- A rack is oiled by a foam pinion, 42.2 mm across its teeth, that turns on a fixed spindle under a 20 mm aluminium plate. This part holds the spindle in the plate.
- The plate has a 44 mm hole, centred on the spindle, through which pinion and spindle must lift out as one unit.
- The spindle has an M16 thread and a 22 mm head that seats on this part's outer face.
- The pinion must stand true to its rack, so the part has to be centred in the hole.
- The foam presses only lightly; there is no other load.
- Around the hole the plate's top is free to a radius of 35 mm.
- Thin oil is present. Two per machine, 200 a year.

Everything here is round about one axis, so the lid is turned from a slug of 6061-T6 and anodised. Bore and plug are cut true to each other, which centres the spindle.

- The plug is 43.8 mm across, 0.2 mm under the hole, and 14 mm deep. A 1 mm chamfer leads it in.
- The flange is 66 mm across and 6 mm thick; it sets the height.
- The M16 thread runs through all 20 mm and gives a cantilevered spindle a long grip.
- Two 5.5 mm holes at ±27.5 mm take M5 screws. Their 8.5 mm heads fit between the spindle's head and the rim. The load is so light that two are enough.

With those two screws out, lid, spindle and pinion come up through the plate together.

The model, in build123d:

```python
"""Spindle lid. With its two screws out, spindle and foam pinion lift out through the plate."""

from build123d import *

CLEAR = {4: 4.5, 5: 5.5, 6: 6.6, 8: 9, 10: 11, 12: 13.5}
EDGE = 1  # chamfer on the plug's end
LEAD_IN = 0.5
SPINDLE_M = 16
LID_D, LID_T, LID_HOLE, LID_PLAY, LID_SCREWS = 66, 6, 44, 0.2, [(-27.5, 0), (27.5, 0)]
PLATE_T = 20


def drilled(places, d, depth=None):
    with Locations(*places):
        Hole(d / 2, depth)


def half_section(*points):
    with BuildSketch(Plane.XZ) as half:
        Polygon(*points, align=None)
    return half.sketch


plug, neck = (LID_HOLE - LID_PLAY) / 2, PLATE_T - LID_T
with BuildPart() as lid:
    revolve(half_section((0, 0), (plug - EDGE, 0), (plug, EDGE), (plug, neck), (LID_D / 2, neck), (LID_D / 2, PLATE_T - LEAD_IN),
                         (LID_D / 2 - LEAD_IN, PLATE_T), (0, PLATE_T)), Axis.Z)
    Hole(SPINDLE_M / 2)
    drilled(LID_SCREWS, CLEAR[5])

result = lid.part
```
